- Couples a small servo motor to the reducer that turns a robot's tool flange.
- Datum: the end face of the reducer's input; the motor lies behind it.
- Reducer input: 32 mm spigot, 19 mm bore, six M3 threads on a 25.5 mm circle.
- Motor shaft: 8 mm, with a 3 mm key standing 1.2 mm proud. It reaches 1.5 mm past the datum, into the reducer's bore, and so passes right through the coupling's place.
- Motor screw heads begin 11.5 mm behind the datum, 19.5 mm from the axis. The housing's bore is 58 mm.
- A hex key reaches in from the side, 3.5 mm behind the datum.
- Load: 0.96 N m at peak, up to 4,480 rpm, both ways.
- 150 a year.

There are only 11.5 mm between the reducer and the motor's screws, so the coupling is a flat disc. It reaches 10.5 mm back from the reducer's face, and a rim 1.5 mm long centres it on the spigot.

The diameter is 37 mm. That leaves a 2.5 mm rim round the 32 mm spigot, and stays inside the ring of motor screws. Six M3 screws hold it, their heads sunk 3.5 mm so that nothing stands out behind.

The keyed 8 mm bore takes the torque. At peak the key carries 0.96 / 0.004 = 240 N, about 20 MPa on its side, which C45 bears easily. An M3 set screw, a quarter turn from the key, stops the hub creeping along the shaft. It sits at 3.5 mm, where the hex key comes in, and passes between two of the six screws.

The disc is turned, then broached and drilled.

The part in CadQuery (millimetres):

```python
"""J6 hub."""

import cadquery as cq

CLEAR = {3: 3.4, 4: 4.5, 5: 5.5, 6: 6.6, 8: 9, 10: 11, 12: 13.5, 16: 18}
SINK = {3: 6.5, 4: 8, 5: 10, 6: 11, 8: 15, 10: 18}

MOTOR_100_SHAFT = 8
KEYS = {8: (3, 1.2), 14: (5, 2), 19: (6, 2.5), 22: (6, 2.5), 32: (10, 3)}  # DIN 6885: width, and height over the shaft
J6_REDUCER_HUB, J6_REDUCER_IN_CIRCLE, J6_REDUCER_IN_SCREW = 32, 25.5, 3  # strain wave reducer, unit 17, 80 to 1, 22 N m
GEAR_SPIGOT = 1.5  # hubs and wheels sit so deep on a reducer's input
J6_HUB_D, J6_HUB_L = 37, 12


def keyway(shaft):
    """Width, and reach from the axis, of the keyway in a hub."""
    return KEYS[shaft][0], shaft / 2 + KEYS[shaft][1] + 0.3


J6_SET_Z = 3.5  # the hub's set screw, behind the reducer's input
J6_HUB_PROFILE = [(J6_REDUCER_HUB / 2, -GEAR_SPIGOT), (J6_HUB_D / 2, -GEAR_SPIGOT), (J6_HUB_D / 2, J6_HUB_L - GEAR_SPIGOT), (MOTOR_100_SHAFT / 2 + 0.5, J6_HUB_L - GEAR_SPIGOT),
                  (MOTOR_100_SHAFT / 2, J6_HUB_L - GEAR_SPIGOT - 0.5), (MOTOR_100_SHAFT / 2, 0), (J6_REDUCER_HUB / 2, 0)]

width, reach = keyway(MOTOR_100_SHAFT)
key_slot = cq.Workplane("XY").rect(reach, width, centered=(False, True)).extrude(J6_HUB_L)
set_hole = cq.Workplane("XZ", origin=(0, J6_HUB_D / 2, J6_SET_Z)).circle(3 / 2).extrude(J6_HUB_D / 2 - 2)

result = (
    cq.Workplane("XZ")
    .polyline(J6_HUB_PROFILE)
    .close()
    .revolve(360, (0, 0), (0, 1))
    .faces(">Z")
    .workplane(origin=(0, 0, 0))
    .polarArray(J6_REDUCER_IN_CIRCLE / 2, 0, 360, 6)
    .cboreHole(CLEAR[J6_REDUCER_IN_SCREW], SINK[J6_REDUCER_IN_SCREW], 3.5)
    .cut(key_slot)
    .cut(set_hole)
)
```
